Each wheel of a towed digger sits on a stub that plugs into the frame. The user moves it between a road socket and a digging socket.

- Sockets: square, 42 mm inside, with 13 mm upright holes for a lock pin 60 mm inside the mouth. The shallower socket is 240 mm deep.
- The stub must not turn in its socket.
- At its outer end a wheel spindle is joined on. It has a round plug 29.6 mm in diameter and 60 mm long, and a 39 mm shoulder that stands 147 mm outside the mouth. The wheel's load acts 58 mm beyond the shoulder.
- Load: 235 kg per wheel, unsprung, on rough tracks at up to 40 km/h.
- Mud; fitted by hand.
- 2,000 a year.

A square socket calls for square tube: it can't turn, and the fit in the socket needs no machining. I choose 40 x 40 x 5 mm in S355, sawn to 370 mm. It has 2 mm of play, enough to slide when muddy. Its inside is nominally 30 mm, but as sawn it won't surely take the spindle's 29.6 mm plug: a welded tube has a bead inside, and its wall can be 0.5 mm too thick. So I have the outer end bored to 30 mm, 62 mm deep, before the spindle goes in. That takes off only the bead and any excess wall. In a tube of nominal size the bore just touches the four walls and removes nothing, so the model calls for it in a comment.

For an unsprung wheel I allow three times the static load, 6.9 kN, acting 205 mm outside the mouth. That is 1.42 kN m. The weakest section is not at the mouth but at the lock hole, where 1.04 kN m remains on a drilled section: 1,036,000 / 4,140 = 250 MPa, against a yield of 355.

The 13 mm hole is 207 mm from the outer end, which puts the shoulder where it belongs. Another 163 mm lies behind the hole. A long hold lowers the forces on the socket's walls, and 17 mm is still free at the bottom of the shallower socket.

The model, in OpenSCAD:

```openscad
// Axle, in its road socket. x runs outward from the machine's middle, with the socket's mouth at x = 400; z is up.

$fn = 96;

AXLE = [40, 40, 5];
LOCK = [12, 70, 50, 3.5, 2];
LOCK_HOLE = LOCK[0] + 1;
WHEEL_Y = 605;
FRONT_SOCKET_Y = 400;
LOCK_BACK = 60;
AXLE_L = 370;
AXLE_END = -58;

module rounded_rect(w, h, r) {
    offset(r = r)
        square([w - 2 * r, h - 2 * r], center = true);
}

// A length of box section along x.
module box_tube(section, start, end) {
    w = section[0];
    h = section[1];
    wall = section[2];
    translate([start, 0, 0])
        rotate([90, 0, 90])
            linear_extrude(height = end - start)
                difference() {
                    rounded_rect(w, h, 2 * wall);
                    rounded_rect(w - 2 * wall, h - 2 * wall, wall);
                }
}

module lock_hole() {
    translate([FRONT_SOCKET_Y - LOCK_BACK, 0, 0])
        cylinder(h = 2 * AXLE[1], d = LOCK_HOLE, center = true);
}

// Bore the outer end to 30 mm, 62 mm deep, for the spindle's plug. This clears the
// weld bead and any excess wall; from the nominal tube drawn here it removes nothing.
module axle() {
    difference() {
        box_tube(AXLE, WHEEL_Y + AXLE_END - AXLE_L, WHEEL_Y + AXLE_END);
        lock_hole();
    }
}

axle();
```
